A surgical robot's arm cart needs a cover over its steel frame and power units. Sizes are from the arm's vertical axis and the floor; y runs to the rear.
- It stands on a steel plate at 127 mm, 374 x 498 mm, centred at y = 96. Four M8 screws come up at (±172, 48) and (±172, 208).
- Inside: a 288 x 228 mm plate at 825 mm, and power units up to about 610 mm with their plugs.
- The arm rises through the top as a turning band, 138 mm across, from 949 to 978 mm. A soft ring on the band, 154 mm across, presses on the cover's top. The cover is lowered over the arm's foot, before the band and the rest of the arm are fitted.
- Steel lugs on both sides lean inward by 3.3°. Their outer faces are 148 mm from the axis at 785 mm, with M5 fixings at y = ±55.
- A flat socket panel, 280 x 446 mm, closes the rear.
- Engineers need access from both sides. A 22 mm stop button sits on top.
- It also carries trim. On each side: a cast frame for the rear handle on seven M5 screws, two of them through the lugs, a panel on five studs, and a light bar. On top: a keypad. In front: a cup in a 42 x 130 mm slot.
- Floor space: 650 x 750 mm. Wiped daily. 50 a year.

The cover is a closed box over 800 mm high, with access on three sides and no seams wanted. Rotational moulding in PP makes it in one piece from a simple mould, which suits 50 a year. Formed panels would need joints to seal.

The wall is 5 mm. The sides lean 3.3°, parallel to the lugs and 6 mm outside them, so the wall almost touches steel where it is bolted. The lean does not release the moulding: the side recesses, and the hollow at the rear under the deck, would lock it in a mould drawn upward. So the mould parts down the middle and opens to both sides; shrinkage frees the rear face, which has no draft that way. A floor is kept at the bottom, with a large opening for frame and units; it rests on the plate and takes the M8 nuts.

Around the arm a collar rises to 965 mm. Its 146 mm hole clears the band by 4 mm and, being raised, keeps liquid on the deck out. The soft ring covers the gap against what runs down the arm. Each side has an 8 mm deep recess round its service window, so a guard and gasket sit below the surface. All openings are routed afterwards, the rear one 230 x 400 mm.

The part in CadQuery (millimetres):

```python
"""Hood."""

import math
import cadquery as cq

UP = (0, 0, 1)
RIGHT = (1, 0, 0)
LEFT = (-1, 0, 0)
BACK = (0, 1, 0)


def corners(points):
    """A closed outline of (x, y, radius) corners as (start, middle, end) of each corner's arc."""
    arcs = []
    for k, (x, y, r) in enumerate(points):
        here = cq.Vector(x, y)
        before, after = ((cq.Vector(*p[:2]) - here).normalized() for p in (points[k - 1], points[(k + 1) % len(points)]))
        half = math.acos(max(-1, min(1, before.dot(after)))) / 2
        inward = (before + after).normalized() if r else cq.Vector()
        centre = here + inward * (r / math.sin(half))
        arcs.append((here + before * (r / math.tan(half)), centre - inward * r, here + after * (r / math.tan(half))))
    return arcs


def outline(points, plane="XY", offset=0):
    """The closed wire through corners (x, y) or (x, y, radius) at an offset from a plane."""
    arcs = corners([(*p, 0)[:3] for p in points])
    sketch = cq.Workplane(plane).workplane(offset=offset).moveTo(arcs[0][0].x, arcs[0][0].y)
    for (start, middle, end), following in zip(arcs, arcs[1:] + arcs[:1]):
        if (end - start).Length > 1e-6:
            sketch = sketch.threePointArc((middle.x, middle.y), (end.x, end.y))
        if (following[0] - end).Length > 1e-6:
            sketch = sketch.lineTo(following[0].x, following[0].y)
    return sketch.close()


def inset(points, by, least=1.0):
    """The outline moved inward: by one distance, or by one for each side (side k leaves corner k)."""
    points = [(*p, 0)[:3] for p in points]
    by = by if isinstance(by, (list, tuple)) else [by] * len(points)
    hand = math.copysign(1, sum(a[0] * b[1] - b[0] * a[1] for a, b in zip(points, points[1:] + points[:1])))
    moved = []
    for k, (x, y, r) in enumerate(points):
        u = (cq.Vector(x, y) - cq.Vector(*points[k - 1][:2])).normalized()
        v = (cq.Vector(*points[(k + 1) % len(points)][:2]) - cq.Vector(x, y)).normalized()
        turn = u.cross(v).z * hand
        corner = cq.Vector(x, y) + (v * by[k - 1] - u * by[k]) * (1 / turn)
        moved.append((corner.x, corner.y, r and max(r - math.copysign(1, turn) * (by[k - 1] + by[k]) / 2, least)))
    return moved


def spaced_round(points, pitch):
    """Places on an outline: one on each corner, and others evenly along its sides, a pitch apart at most."""
    arcs, places = corners(points), []
    for (_, middle, end), (start, *_) in zip(arcs, arcs[1:] + arcs[:1]):
        count = math.ceil((start - end).Length / pitch)
        places += [middle, *(end + (start - end) * (k / count) for k in range(1, count))]
    return [(round(p.x, 1), round(p.y, 1)) for p in places]


def oblong(width, height, r=0, x=0, y=0):
    return [(x + i * width / 2, y + j * height / 2, r) for i, j in ((-1, -1), (1, -1), (1, 1), (-1, 1))]


def symmetric(half):
    """An outline from its right half."""
    return [*half, *((-x, *rest) for x, *rest in reversed(half) if x)]


def prism(points, start, end, plane="XY"):
    return outline(points, plane, start).extrude(end - start)


def stepped(points, levels, plane="XY"):
    """A ruled loft through the outline at (height, inset) levels."""
    wires = [outline(inset(points, by), plane, z).val() for z, by in levels]
    return cq.Workplane(obj=cq.Solid.makeLoft(wires, True))


BAND_R = 69


def blended(first, second, radius):
    """Two bodies as one, with a fillet along the line where they meet."""
    old = first.edges().vals() + second.edges().vals()

    def is_new(edge):
        point = cq.Vertex.makeVertex(*edge.positionAt(0.4).toTuple())
        return min(point.distance(o) for o in old) > 0.01

    return first.union(second).edges().filter(is_new).fillet(radius)


HOLLOW_WALL = 5
SLEEVE_D = 8


def plain(plane, points, d, depth=HOLLOW_WALL + 1, side=1):
    """Drills that go down from points on a plane, or up from it (side -1)."""
    return cq.Workplane(plane).workplane(offset=0.5 * side).pushPoints(points).circle(d / 2).extrude(-side * (depth + 0.5))


def nut_holes(plane, points, d, side=1):
    return plain(plane, points, d + 3, HOLLOW_WALL + 4, side)


CASTOR_H = 115
CHASSIS_T = 12
CHASSIS_TOP = CASTOR_H + CHASSIS_T
HOOD_BOLTS = [(x, y) for y in (48, 208) for x in (-172, 172)]  # the M8 screws that come up through the steel plate
SIDE_X = 199
SIDE_LEAN = 3.3
HOOD = [(-236, CHASSIS_TOP, 115), (-219, 520, 3000), (-186, 880, 90), (215, 930, 20), (215, 835, 25), (132, 765, 60), (142, 703, 30), (314, 660, 40), (377, CHASSIS_TOP, 14)]
CROWN = [22, 22, 8, 0, 0, 0, 0, 0, 0]
COLLAR_R, COLLAR_TOP, COLLAR_BLEND, HOOD_EDGE = 108, 965, 24, 9
SIDE_RECESS, RECESS_DEPTH, GUARD_PITCH = [(-31, 262, 45), (28, 555, 60), (125, 675, 45), (274, 636, 45), (320, 228, 45)], 8, 170  # its slant passes the handle lugs as the hood is lowered
SIDE_WINDOW = inset(SIDE_RECESS, 25)
GUARD_SCREWS = spaced_round(inset(SIDE_RECESS, 16), GUARD_PITCH)
FLOOR_WINDOW = symmetric([(158, -122, 20), (158, -58, 8), (177, -58, 8), (177, 28, 8), (158, 28, 8), (158, 104, 8), (177, 104, 8), (177, 190, 8), (158, 190, 8), (158, 330, 20)])
DOOR_PLANE = cq.Plane((0, *HOOD[-1][:2]), LEFT, (0, HOOD[-2][1] - HOOD[-1][1], HOOD[-1][0] - HOOD[-2][0]))
DOOR_WINDOW = oblong(230, 400, 15, 0, 275)
DOOR_SCREWS = [*((x, y) for x in (-128, 128) for y in (85, 275, 465)), (0, 64), (0, 486)]
INSET_SLOT = oblong(42, 130, 21, 0, 191)
COLLAR_HOLE, COLLAR_FLAT = 2 * BAND_R + 8, 83
INSET_PLANE = cq.Plane((0, *HOOD[1][:2]), RIGHT, (0, HOOD[1][1] - HOOD[2][1], HOOD[2][0] - HOOD[1][0]))
LUG_BOSSES = [(-55, 785), (55, 785)]  # here the side frames, and with them the handle, are bolted to the steel frame
FRAME_BOSSES = [*LUG_BOSSES, (-140, 270), (-125, 520), (150, 865), (60, 175), (280, 168)]
PANEL_STUDS, STUD_HOLE = [(95, 735), (295, 600), (340, 225), (40, 237), (-14, 500)], 9
DECK_PLANE = cq.Plane((0, *HOOD[3][:2]), RIGHT, (0, HOOD[2][1] - HOOD[3][1], HOOD[3][0] - HOOD[2][0]))
STOP_PLANE = cq.Plane(cq.Location(DECK_PLANE) * cq.Location((0, -50, 0)))
KEYPAD_PLANE = cq.Plane(cq.Location(DECK_PLANE) * cq.Location((105, -72, -4), (0, 1, 0), 5))  # on the deck's crown
KEYPAD_STUDS = [(0, y) for y in (-32, 32)]
LED_BAR_PLACE = cq.Location((-7, 473, 0), (0, 0, 1), 78.5)
LED_BAR_LEAD = -132
LED_BAR_SCREWS = [(-145, 0), (145, 0)]


def side_plane(part):
    """Upright in the middle (0), leaning at the right (1) and the left (-1); its x is the cart's y."""
    lean = math.radians(SIDE_LEAN * part)
    return cq.Plane((SIDE_X * part, 0, CHASSIS_TOP * (1 - math.cos(lean))), BACK, (math.cos(lean), 0, math.sin(lean)))


def recess_plane(side):
    return cq.Workplane(side_plane(side)).workplane(offset=-RECESS_DEPTH * side).plane


def led_bar_plane(side):
    return cq.Plane(cq.Location(side_plane(side)) * LED_BAR_PLACE * cq.Location((0, 0, 0), (1, 0, 0), 90 - 90 * side))


def hood_skin(wall=0):
    stations = ((-1, 1), (-0.8, 0.54), (-0.45, 0.15), (0, 0), (0.45, 0.15), (0.8, 0.54), (1, 1))
    wires = [outline(inset(HOOD, [wall + shrink * c for c in CROWN]), side_plane(part)).val() for part, shrink in stations]
    body = cq.Workplane(obj=cq.Solid.makeLoft(wires)).clean()
    for side in (1, -1) if wall else ():
        body = body.cut(cq.Workplane(side_plane(side)).workplane(offset=-wall * side).rect(3000, 3000).extrude(50 * side))
    body = body.edges().filter(lambda e: abs(e.Center().x) > 100).fillet(HOOD_EDGE - wall)
    for side in (1, -1):
        body = body.cut(stepped(SIDE_RECESS, [(-side * (depth + wall), depth - 0.4 * wall) for depth in (RECESS_DEPTH, -1)], side_plane(side)))
    collar = outline(
        [(0, 840), (COLLAR_R + 12 - wall, 840), (COLLAR_R - 0.9 * wall, COLLAR_TOP - 6 - 0.85 * wall, 11 - wall), (COLLAR_FLAT, COLLAR_TOP - wall), (0, COLLAR_TOP - wall)], "YZ"
    ).revolve(360, (0, 0, 0), (0, 1, 0))
    return blended(body, collar, COLLAR_BLEND + wall)


TRIM_HOLES = [plain(STOP_PLANE, [(0, 0)], 22.5), plain(KEYPAD_PLANE, [(0, 0), *KEYPAD_STUDS], 5)]
HOOD_HOLES = [nut_holes(cq.Plane((0, 0, CHASSIS_TOP), RIGHT, UP), HOOD_BOLTS, 8, side=-1), nut_holes(DOOR_PLANE, DOOR_SCREWS, 4)]
for side in (1, -1):
    TRIM_HOLES += [
        plain(side_plane(side), PANEL_STUDS, STUD_HOLE, side=side),
        nut_holes(recess_plane(side), GUARD_SCREWS, 4, side),
        plain(led_bar_plane(side), LED_BAR_SCREWS, 1.7),
        plain(led_bar_plane(side), [(LED_BAR_LEAD, 0)], 5),
    ]
    HOOD_HOLES.append(plain(side_plane(side), FRAME_BOSSES, SLEEVE_D, side=side))

hood = hood_skin().cut(hood_skin(HOLLOW_WALL))
for side in (1, -1):
    hood = hood.cut(prism(SIDE_WINDOW, -8, 8, recess_plane(side)))
hood = (
    hood.cut(prism(FLOOR_WINDOW, CHASSIS_TOP - 1, CHASSIS_TOP + 9))
    .cut(prism(DOOR_WINDOW, -8, 1, DOOR_PLANE))
    .cut(prism(INSET_SLOT, -8, 2, INSET_PLANE))
    .cut(cq.Workplane("XY").workplane(offset=COLLAR_TOP - 10).circle(COLLAR_HOLE / 2).extrude(15))
)
for holes in HOOD_HOLES + TRIM_HOLES:
    hood = hood.cut(holes)

result = hood
```
